A drive has two sockets that look alike, and a plug meant for the other one must be stopped before its contacts meet. The wrong plug has a rib that comes down a channel 4 mm wide and 2 deep in the side of the socket's contact block, pushed with up to 80 N. Below that channel the block has an empty dovetail slot, open at the foot and 20.1 mm high: 4.2 wide at the face, 5.2 wide at 2.3 mm depth, and narrowing upward by 0.6° a side. Up the middle of its back runs a recess 1.8 wide and 0.6 deeper. The block then stands on a metal floor. Fitters should see at a glance which socket is coded. One per drive, 3,000 a year.

The slot offers a way to hold the piece without glue or a clip: it goes in from below, its wings are caught behind the narrow face, and the metal floor shuts it in.

The dovetail is 4 mm wide at the face and 5 at its back, 2.2 deep, with 0.1 of play, and stands 0.2 proud of the block. It tapers by the same 0.6° as the slot, which also lets it leave an upright mould. At 20 mm high it fills the slot to within 0.1, so the rib lands on its top.

That top is about 7 mm² after taper and groove, so 80 N presses with 11 MPa, well within polycarbonate. The material is tough rather than brittle, flame-retardant for its place beside live contacts, and moulded in bright green to mark the socket. A groove 1.2 mm wide runs down the face and stops 1 mm above the foot. The mould's gate belongs on the middle of the back, where the slot's recess has room for its mark; elsewhere the mark would use up the 0.1 of play.

The part in build123d (millimetres):

```python
"""Coding key."""

from build123d import *

DRAFT = 1
INSERT_DRAFT = 0.6
KEY_W = 5
KEY_T = 2.2
KEY_H = 20


def level(z):
    return Plane.XY.offset(z)


def both_sides(half):
    """A whole outline from the corners on its right."""
    return [*half, *((-u, *rest) for u, *rest in reversed(half))]


def outline(corners):
    """A sketch through corners (u, v) or (u, v, radius)."""
    with BuildSketch() as sketch:
        points = [c[:2] for c in corners]
        clockwise = sum(a[0] * b[1] - a[1] * b[0] for a, b in zip(points, points[1:] + points[:1])) < 0
        Polygon(*(points[::-1] if clockwise else points), align=None)
        for u, v, *radius in corners:
            if radius and radius[0]:
                fillet(sketch.vertices().sort_by_distance((u, v, 0))[0], radius[0])
    return sketch.sketch


def drafted(sketch, z0, z1, angle, edge=0):
    """The sketch at height z0, drawn to z1, where its edge may be rounded; it narrows on the way by a positive angle."""
    with BuildPart() as prism:
        extrude(level(z0) * sketch, amount=abs(z1 - z0), dir=(0, 0, z1 - z0))
        walls = [face for face in prism.faces() if abs(face.normal_at().Z) < 0.5]
        draft(walls, level(z0), angle if z1 > z0 else -angle)
        if edge:
            fillet(prism.faces().sort_by(Axis.Z)[-1 if z1 > z0 else 0].edges(), edge)
    return prism.part


def plate(x0, x1, width, radius, y=0):
    """A rounded rectangle between two places along x."""
    with BuildSketch() as sketch:
        with Locations(((x0 + x1) / 2, y)):
            RectangleRounded(abs(x1 - x0), width, radius)
    return sketch.sketch


def key_outline(play, out):
    """Dovetail of the coding key, which stands so far out of the face at y = 0."""
    neck = KEY_W / 2 - 0.5 + play
    return outline(both_sides([(neck, -out), (neck, 0.6), (KEY_W / 2 + play, KEY_T + play)]))


with BuildPart() as key:
    add(drafted(key_outline(0, 0.2), 0, KEY_H, INSERT_DRAFT))
    add(drafted(plate(-0.6, 0.6, 1.2, 0.3), KEY_H, 1, DRAFT / 2), mode=Mode.SUBTRACT)

result = key.part
```
